A drone's camera hangs on four soft, hollow rubber balls. Each ball's neck is buttoned through a 7.6 mm eye in a plate. The neck is thin enough to fold and slip out when the camera gets a knock, and your part must prevent that. It must go on by hand, last of all, from above.

Measured down from the top of the ball's upper flange: the flange is 13.4 mm across and 1.5 mm thick; the plate follows, from 1.5 to 3.0 mm. The opening is a funnel, 11 mm wide at the top and 6.6 mm at 1.0 mm, and then a straight bore of 6.6 mm with a wall of 0.5 mm. The aircraft's belly is 1.2 mm above the flange.

Camera and mount weigh about 27 g on four balls. The cap can be seen from the side and should match a silver mount. Make it for 400,000 a year.

The cap only has to keep the neck round, so it is one small ABS moulding, painted silver, without any catch of its own.

A plug of 6.68 mm enters the 6.6 mm bore and presses the rubber against the plate's eye. With its wall backed from inside, the neck can't fold inward and pull through. The plug is 2.8 mm long, so it reaches through most of the plate's thickness and stops 0.2 mm short of its underside. The ball below stays free to flex. A 0.3 mm lead-in helps it past the rubber.

The disc is 13.6 mm across, which just hides the flange, and 1.1 mm thick, which fits the 1.2 mm under the belly. That gap also means the cap can't work its way out once the mount is fitted.

The middle is open, about 4.6 mm wide. This leaves a plug wall of 1 mm, close to the disc's thickness, so the piece cools evenly and weighs little.

CAD program (CadQuery, mm):

```python
"""Ball cap."""

import cadquery as cq

CASE_WALL = 1
LID_WALL = 1.1
LEAD_IN = 0.3
BALL_NECK_D = 7.6
BALL_CAP_D, BALL_PLUG_LONG = 13.6, 2.8
BALL_WALL = 0.5


def turned(points):
    """A solid of revolution about z, from the corners of its half section (radius, height)."""
    return cq.Workplane("XZ").polyline(points).close().revolve(360, (0, 0), (0, 1))


rim, plug = BALL_CAP_D / 2, BALL_NECK_D / 2 - BALL_WALL + 0.04

result = turned([(plug - CASE_WALL - 0.05, LID_WALL), (rim - 0.3, LID_WALL), (rim, LID_WALL - 0.3), (rim, 0), (plug, 0), (plug, LEAD_IN - BALL_PLUG_LONG),
               (plug - 0.2, -BALL_PLUG_LONG), (plug - CASE_WALL, -BALL_PLUG_LONG)])
```
